This sterile, single-use body sits between a robot's motor plate and a surgical instrument. Datum: plate top z = 0; tool axis at (6, 6).

- Room: x and y from 0 to 94, but only to 93 below z = 1, where the slide's bracket stands; the instrument seats at z = 13.
- Six captive rotors, 10 mm with a 12 mm flange at z = 4.8 to 5.8, at (20, 46), (14, 72), (48, 68) and mirrored about the diagonal.
- Plate: 10 mm thick; 3 mm pins, 4 mm proud, at (9, 60) and (60, 9). Holding slots at x 9 to 13.2, y 22 to 38; its mirror; and x 67.8 to 72, y 64 to 80.
- A 1 mm floor sheet closes the underside.
- A 9.6 mm sleeve hangs on the tool axis; a 10 mm bearing dips in above it.
- Instrument studs, 5 mm, on the diagonal 14 and 76 mm from the tool axis. A sprung bar, 12 × 1.5 mm, slides along the diagonal at z = 8.9 to lock them. Its spring, 4 mm thick and 12 mm long, starts 40 mm from the tool axis; a 2 mm stop pin stands at 62 mm.
- Push: 120 N along the tool axis, up off the plate; 300 N at the slide's peak.
- 160 a year go out with 40 new systems, four each. Every operation after the first uses up to four more.

Rotor seats, a buried latch channel and snap hooks in one insulating body would need a mould with several slides. At 160 a year I print it in PA12. That covers only the first set of each system. At one operation a week, 40 systems would use 40 × 52 × 4 = 8320 a year, so a mould must be priced before the running supply is set up.

The body is 13 mm high. Stepped bores, 12.6 then 10.6 mm, trap each rotor's flange once the floor sheet is bonded into its 1 mm recess. A channel 12.4 mm wide along the diagonal guides the latch bar, with a pocket for its spring.

Pins and studs each get one round hole and one slot that points at it, so printing error in their spacing doesn't jam them.

Three hooks, 12 mm wide, snap under the plate; the two near the shaft are 3 mm thick, the far one 2 mm. The push acts beside the two near ones: 120 × 93.3 / (2 × 74.2) = 75 N each. Their barbs slope by only 10° so that they hold. At the slide's peak each bears 300 × 93.3 / (2 × 74.2) = 189 N. On a hook 2 mm thick this would pull 1.2 mm off its middle and, over 11 mm of length and at 1700 MPa, bend it back by 189 × 1.2 × 11² / (2 × 1700 × 8) = 1.0 mm. The barb catches only 0.7 mm, so the adapter would come off; even the rated push would use up 0.4 mm. At 3 mm the peak bends it by 189 × 1.7 × 11² / (2 × 1700 × 27) = 0.42 mm, and 0.28 mm of the catch is left. The price is a firmer push to snap them in: 3 × 1700 × 27 × 0.7 / 12.2³ = 53 N sideways on each and, on a 28° lead-in at a friction of 0.3, about as much downward, so some 110 N for the two. The slots leave them 1 mm to bend. While the barb passes it moves back 0.7 mm, but the hook's tip, 3.8 mm further down, moves back 0.7 + 1.5 × 0.7 × 3.8 / 11.2 = 1.06 mm and would jam. So from the barb down their backs taper by 1 mm toward the tip. A printed set must still be snapped on, pulled with 300 N at the tool axis, and prised off by its tab. The far one slopes by 35° and lets go when the tab beside it is prised up.

The model, in build123d:

```python
"""Sterile adapter. Used once, with rotors, latch and sleeve in it. Two dowels locate it and three hooks snap through the motor plate.
The two beside the shaft bear 75 N each at the slide's rated push and 189 N at its peak; they let go when the far tab is prised up.
The plate's top, z = 0 in the brief, lies at z = 137 here."""

import math
from build123d import *

CUT = Mode.SUBTRACT
MIDDLE = [(0, 0)]
WAYS = {"+X": (1, 0, 0), "-X": (-1, 0, 0), "+Y": (0, 1, 0), "-Y": (0, -1, 0), "+Z": (0, 0, 1), "-Z": (0, 0, -1)}


def grid(us, vs):
    return [(u, v) for u in us for v in vs]


def both(size, middle=0):
    return (middle - size, middle + size)


def spot(axis, level, uv):
    """The point at level on an axis; uv are its other two coordinates, in the order x, y, z."""
    k = "XYZ".index(axis[-1])
    return Vector(*uv[:k], level, *uv[k:])


def across(axis, level):
    return {"X": Plane.YZ.offset(level), "Y": Plane.XZ.offset(-level), "Z": Plane.XY.offset(level)}[axis]


def belt(circles):
    """The arcs (x, y, r, start, sweep) of a line laid anticlockwise round circles; a negative r is a hollow corner."""
    normals = [math.atan2(b[1] - a[1], b[0] - a[0]) - math.acos((a[2] - b[2]) / math.dist(a[:2], b[:2]))
               for a, b in zip(circles, circles[1:] + circles[:1])]
    return [(x, y, r, a, (b - a) % math.tau - math.tau * (r < 0))
            for (x, y, r), a, b in zip(circles, normals[-1:] + normals, normals)]


def on_arc(arc, share):
    x, y, r, start, sweep = arc
    return Vector(x + r * math.cos(start + share * sweep), y + r * math.sin(start + share * sweep))


def eased(corners):
    """The circles that round the corners (x, y, r) of an anticlockwise polygon."""
    points, circles = [Vector(c[:2]) for c in corners], []
    for before, here, after, corner in zip(points[-1:] + points, points, points[1:] + points[:1], corners):
        a, b, r = (before - here).normalized(), (after - here).normalized(), corner[2] if len(corner) > 2 else 0
        centre = here + (a + b) * (r and r / abs(a.cross(b).Z))
        circles.append((centre.X, centre.Y, math.copysign(r, -a.cross(b).Z)))
    return circles


def oblong(u, v, r=0):
    return eased([(u[0], v[0], r), (u[1], v[0], r), (u[1], v[1], r), (u[0], v[1], r)])


def inset(circles, by):
    return [(x, y, r - by) for x, y, r in circles]


def outline(circles):
    arcs, edges = belt(circles), []
    for arc, following in zip(arcs, arcs[1:] + arcs[:1]):
        if abs(arc[2]) > 1e-6:
            edges.append(Edge.make_three_point_arc(*(on_arc(arc, share) for share in (0, 0.5, 1))))
        edges.append(Edge.make_line(on_arc(arc, 1), on_arc(following, 0)))
    return Face(Wire(edges))


def slab(axis, span, circles, mode=Mode.ADD):
    """An outline, extruded along an axis over span."""
    extrude(across(axis, span[0]) * outline(circles), amount=span[1] - span[0], dir=WAYS["+" + axis], mode=mode)


def block(x, y, z, r=0, mode=Mode.ADD):
    slab("Z", z, oblong(x, y, r), mode)


def discs(axis, span, d, spots=MIDDLE, mode=Mode.ADD):
    with Locations(*[Plane(spot(axis, sum(span) / 2, uv), z_dir=WAYS["+" + axis]) for uv in spots]):
        Cylinder(d / 2, abs(span[1] - span[0]), mode=mode)


def holes(axis, span, d, spots=MIDDLE):
    discs(axis, span, d, spots, CUT)


PIN_SLOT_PLAY = 0.25  # the second pin's play toward each end of its slot


def pin_seats(span, d, spots, mode=CUT, wider=0):
    """For two small upright pins: a hole for the first, and for the second a slot that points at this hole."""
    first, second = (Vector(spot) for spot in spots)
    ends = [second + (second - first).normalized() * play for play in both(PIN_SLOT_PLAY)]
    discs("Z", span, d, spots[:1], mode)
    slab("Z", span, [(end.X, end.Y, (d + wider) / 2) for end in ends], mode)


TOOL_OFFSET = 6
SMALL_DOWEL_D = 3
PACK = (1, 93)  # the motor plate fills this square, in x and y
PACK_R, PACK_NOTCH = 35, 25
PLATE_Z = (127, 137)
ADAPTER_Z = (137, 150)
MOTORS = [(20, 46), (46, 20), (14, 72), (72, 14), (48, 68), (68, 48)]
ADAPTER_PINS = [(9, 60), (60, 9)]
# The hooks: the axis that each lies along, the edge that it catches, its middle, the way its barb points, its thickness, and the barb's slope.
# Below the barb a thicker hook's back tapers to HOOK_T, so that its tip passes the slot while it is bent.
HOOKS, HOOK_HALF, HOOK_T, HOOK_BARB = [("Y", 9, 30, -1, 3, 10), ("X", 9, 30, -1, 3, 10), ("Y", 72, 72, 1, 2, 35)], 6, 2, 0.7
SHAFT_GUIDE_Z = (-329, -68)
SLEEVE_D = 9.6


def quadrant(span, notch=PACK_NOTCH, r=PACK_R):
    """An outline in a square: round at the outer corner, cut off beside the tool's shaft."""
    low, high = span
    return eased([(notch - low, low, 2), (high, low, 3), (high, high, r), (low, high, 3), (low, notch - low, 2)])


KEY_GAP = 0.2
DOG_Z = (130.8, 141.6)
TOOL_AXIS = (TOOL_OFFSET, TOOL_OFFSET)
HOUSING = 88  # the instrument's housing reaches to here, in x and y
LATCH_STUDS = grid((14, 76), [0])
LATCH_STUD_D = 5
LATCH_TRAVEL = 1.3
LATCH_HALF = 6
LATCH_Z = (145.9, 147.4)
LATCH_ENDS = (9.5, 112.5)
LATCH_SPRING, LATCH_SPRING_AT, LATCH_PIN_AT = dict(wire=0.5, outer=4, active_coils=7, free_length=15, fitted_length=12), 40, 62
SLEEVE_Z = (SHAFT_GUIDE_Z[1] - 16, ADAPTER_Z[0] + 6.5)
ADAPTER_FLOOR_T = 1
ROTOR_Z = (DOG_Z[1] + KEY_GAP, ADAPTER_Z[1] - KEY_GAP / 2)
ROTOR_FLANGE_TOP = ROTOR_Z[0] + 1
THRUST_BEARING = (5, 10, 4)
PIN_D = 2
DIAGONAL = Pos(*TOOL_AXIS, 0) * Rot(0, 0, 45)  # x runs from the tool's axis along the diagonal
ADAPTER_FLOOR_PLAN = quadrant((PACK[0] + 3, HOUSING - 5), PACK_NOTCH + 4, 26)

floor, under, (low, top) = ADAPTER_Z[0] + ADAPTER_FLOOR_T, PLATE_Z[0], LATCH_Z
with BuildPart() as latch_room:
    block((LATCH_ENDS[0] - LATCH_TRAVEL - 0.5, LATCH_ENDS[1]), both(LATCH_HALF + 0.2), (low - 0.2, top + 0.1))
    pin_seats((low - 3.5, ADAPTER_Z[1]), LATCH_STUD_D + 0.1, LATCH_STUDS, Mode.ADD)
    discs("Z", (ADAPTER_Z[1] - 6, ADAPTER_Z[1]), PIN_D + 0.1, [(LATCH_PIN_AT, 0)])
    half = LATCH_SPRING["outer"] / 2 + 0.2
    block((LATCH_SPRING_AT, LATCH_SPRING_AT + LATCH_SPRING["fitted_length"] + 1), both(half), (sum(LATCH_Z) / 2 - half, ADAPTER_Z[1]))
with BuildPart() as adapter:
    slab("Z", ADAPTER_Z, quadrant((PACK[0], PACK[1] - 0.5), 2 * TOOL_OFFSET + 1, PACK_R))
    slab("Z", (floor + 1, floor + 4), [(76, 76, 9), (84, 84, 7)])  # tab
    slab("Z", (ADAPTER_Z[0], floor), inset(ADAPTER_FLOOR_PLAN, -0.2), CUT)
    for axis, edge, middle, way, thick, slope in HOOKS:
        rise = math.tan(math.radians(slope))
        hook = [(-0.2, floor), (-0.2 - thick, floor), (-0.2 - thick, under), (-0.2 - HOOK_T, under - 4), (-0.8, under - 4), (HOOK_BARB, under - 1.2),
                (HOOK_BARB, under - 0.04 - HOOK_BARB * rise), (-0.2, under - 0.04 + 0.2 * rise)]
        slab(axis, both(HOOK_HALF, middle), eased([(edge + way * out, z) for out, z in hook[::way]]))
    holes("Z", ADAPTER_Z, 10.6, MOTORS)
    holes("Z", (ADAPTER_Z[0], ROTOR_FLANGE_TOP + 0.4), 12.6, MOTORS)
    pin_seats((ADAPTER_Z[0], floor + 4), SMALL_DOWEL_D + 0.1, ADAPTER_PINS)
    holes("Z", ADAPTER_Z, SLEEVE_D + 0.1, [TOOL_AXIS])
    holes("Z", (SLEEVE_Z[1], ADAPTER_Z[1]), THRUST_BEARING[1] + 1.4, [TOOL_AXIS])
    add(DIAGONAL * latch_room.part, mode=CUT)

result = adapter.part
```
